- Holds a small touch display low on the front of a vehicle, 141 mm above the floor, where a standing person has to read it.
- Datum: the middle of a 124 x 74 window in the 1.5 mm front sheet, on the sheet's inner face.
- Four M3 studs stand 10.5 inward from that sheet at ±73 across and ±28 up.
- Display: 74 wide, 58 high, 6 thick, with M3 threads in its back at ±30 and ±22. Its lead leaves from the middle of the back.
- Nothing may stand out of the window.
- Touched by fingers; dry indoor dust.
- About 100 mm is free behind the sheet. 50 a year.

A screen at shin height has to look upward. I slope the niche's floor from 6 mm deep at the bottom of the window to 16 at the top, which leans the display back by about 8°, and set the display 7 below the floor's middle. Its lower front edge then ends just behind the sheet.

A steeper floor would turn the screen more toward the reader, but the window's upper edge would hide part of it: with a floor from 2 to 30 deep and the display in its middle, an eye 1.6 m up and 1 m in front of the sheet can't see the top 16 mm of its 58. That eye is 1422 above the window's upper edge, so its line of sight past the edge falls 1.42 mm for each mm inward. The display's top front edge lies 9.5 behind the sheet's outer face, where the line has fallen 13.5, and 14.4 below the window's edge. So the whole face shows, with 0.9 to spare. It is read about 48° off square, so the display needs a wide-angle panel.

A sloping pocket closed on every side would need several folds and open corners in metal. At 50 a year a mould isn't worth it either, so it is sintered in PA12 as one piece.

The side walls are 2.5 thick, and the floor is 3 where the display's screws pass. A 14 mm hole behind the display's middle lets the lead out. A 3 mm flange, 158 x 84, lies against the sheet and takes the four studs, so no screw shows from outside. The pocket has the same 124 x 74 opening as the window, and the two edges line up.

The part in build123d (millimetres):

```python
"""Display niche. Behind the fascia's window, which lies on z = 0."""

import math
from build123d import *

RECESS_SIZE = (124, 74)
RECESS_DEPTH = (6, 16)  # of the floor, at the window's lower and upper edge
NICHE_STUDS = (73, 28)
TILTED_SCREWS = (30, 22)
TILTED_DROP = 7  # the display sits so far below the floor's middle, where the window's upper edge doesn't hide it
LUG_PLATE = 3
BOTH = (-1, 1)
DOWN = (Align.CENTER, Align.CENTER, Align.MAX)
CLEAR = {2.5: 2.9, 3: 3.4, 4: 4.5, 5: 5.5, 6: 6.6, 8: 9}


def outline(corners):
    """A face in XY through corners (x, y) or (x, y, radius)."""
    points, runs = [Vector(c[0], c[1]) for c in corners], []
    for k, (p, corner) in enumerate(zip(points, corners)):
        back, on = (points[k - 1] - p).normalized(), (points[(k + 1) % len(points)] - p).normalized()
        r, half = corner[2] if len(corner) > 2 else 0, math.radians(back.get_angle(on)) / 2
        runs.append((p + back * (r / math.tan(half)), p + (back + on).normalized() * (r / math.sin(half) - r), p + on * (r / math.tan(half))) if r else (p,))
    edges = []
    for run, following in zip(runs, runs[1:] + runs[:1]):
        if len(run) == 3:
            edges.append(Edge.make_three_point_arc(*run))
        if (following[0] - run[-1]).length > 1e-6:
            edges.append(Edge.make_line(run[-1], following[0]))
    face = Face(Wire(edges))
    return face if face.normal_at().Z > 0 else -face


def cross(half_x, half_y):
    return [(sx * half_x, sy * half_y) for sx in BOTH for sy in BOTH]


def holes(points, d, z0, z1):
    add([Pos(p[0], p[1], z0) * Solid.make_cylinder(d / 2, z1 - z0) for p in map(tuple, points)], mode=Mode.SUBTRACT)


RECESS_TILT = math.degrees(math.atan2(RECESS_DEPTH[1] - RECESS_DEPTH[0], RECESS_SIZE[1]))
RECESS_BACK = Pos(0, 0, -sum(RECESS_DEPTH) / 2) * Rot(-RECESS_TILT, 0, 0) * Pos(0, -TILTED_DROP, 0)

half, high = RECESS_SIZE[0] / 2, RECESS_SIZE[1] / 2
with BuildPart() as niche:
    Box(2 * half + 5, 2 * high + 5, 2 * RECESS_DEPTH[1], align=DOWN)
    split(bisect_by=Plane(RECESS_BACK).offset(-LUG_PLATE), keep=Keep.TOP)
    Box(2 * NICHE_STUDS[0] + 12, 2 * high + 10, LUG_PLATE, align=DOWN)
    extrude(Plane.YZ * outline([(-high, 0), (-high, -RECESS_DEPTH[0]), (high, -RECESS_DEPTH[1]), (high, 0)]), half, both=True, mode=Mode.SUBTRACT)
    holes(cross(*NICHE_STUDS), CLEAR[3], -LUG_PLATE, 0)
    with Locations(RECESS_BACK):  # the display's lead and screws
        Cylinder(7, 4 * LUG_PLATE, mode=Mode.SUBTRACT)
        with Locations(cross(*TILTED_SCREWS)):
            Cylinder(CLEAR[3] / 2, 4 * LUG_PLATE, mode=Mode.SUBTRACT)

result = niche.part
```
